An infrared sensor looks forward from between the plates of a small robot, and needs a holder on the lower plate. Its barrel is threaded M18 × 1, and two ring nuts, 23 mm across and 4 mm thick, clamp it from both sides. Datum: the lower plate's top and the sensor's axis, which runs 20 mm above it.

The plate has two M3 clearance holes, 7 mm either side of the axis, screwed from below with nuts on top. The front ring nut's rear face must lie 7.5 mm behind the holes. To the left a wall stands 12.5 mm from the axis. On the right a 5 mm hexagon post stands 12 mm from the axis and 8 mm ahead of the holes. The upper plate is 43 mm up.

Sensor and nuts weigh 19 g; each shot jolts them. Indoors, 150 a year.

A single angle does this: 1.5 mm aluminium 5052-H32, cut flat by laser and bent once at an inside radius of 1.5 mm, which this alloy takes well. The load is slight, since 0.19 N at 20 mm is 4 N mm for each g of jolt, so stiffness in handling sets the thickness.

The upright has an 18.4 mm hole on the axis, and its top is rounded to 24 mm across, so the 23 mm ring nuts bear all round. The whole bracket is 24 mm wide and passes the wall on the left with 0.5 mm to spare.

The foot points forward and is 12 mm long. It holds the two M3 holes 7.5 mm from the upright and ends short of the post. The ring nut's lower edge is 8.5 mm above the plate, and the M3 nuts on the foot end at 3.9, so they stay clear of each other.

The model, in CadQuery:

```python
"""Sensor bracket. An angle; x = 0 is the inner face of its upright."""

import cadquery as cq

M3_HOLE = 3.4
SHEET = 3
BELLY = 6
LOWER_TOP = BELLY + SHEET
SENSOR_Z = 29
ANGLE_THICK = 1.5
ANGLE_WIDE = 24
ANGLE_FOOT = 12
ANGLE_HOLE = 18.4
ANGLE_BEND = 1.5
ANGLE_SCREW_OUT, ANGLE_SCREW_Y = 7.5, 7


def both(*points):
    """Each point of the left side, and its twin on the right."""
    return [(x, side * y) for x, y in points for side in (1, -1)]


high = SENSOR_Z - LOWER_TOP
upright = cq.Workplane("YZ", origin=(0, 0, high))
angle = (
    cq.Workplane("XZ")
    .moveTo(-ANGLE_FOOT, 0)
    .lineTo(-ANGLE_BEND, 0)
    .tangentArcPoint((ANGLE_THICK, ANGLE_BEND + ANGLE_THICK), relative=False)
    .lineTo(ANGLE_THICK, high)
    .lineTo(0, high)
    .lineTo(0, ANGLE_BEND + ANGLE_THICK)
    .tangentArcPoint((-ANGLE_BEND, ANGLE_THICK), relative=False)
    .lineTo(-ANGLE_FOOT, ANGLE_THICK)
    .close()
    .extrude(ANGLE_WIDE / 2, both=True)
    .union(upright.circle(ANGLE_WIDE / 2).extrude(ANGLE_THICK))
    .cut(cq.Workplane("YZ", origin=(0, 0, high)).circle(ANGLE_HOLE / 2).extrude(ANGLE_THICK))
    .copyWorkplane(cq.Workplane("XY", origin=(0, 0, ANGLE_THICK)))
    .pushPoints(both((-ANGLE_SCREW_OUT, ANGLE_SCREW_Y)))
    .hole(M3_HOLE)
)

result = angle
```
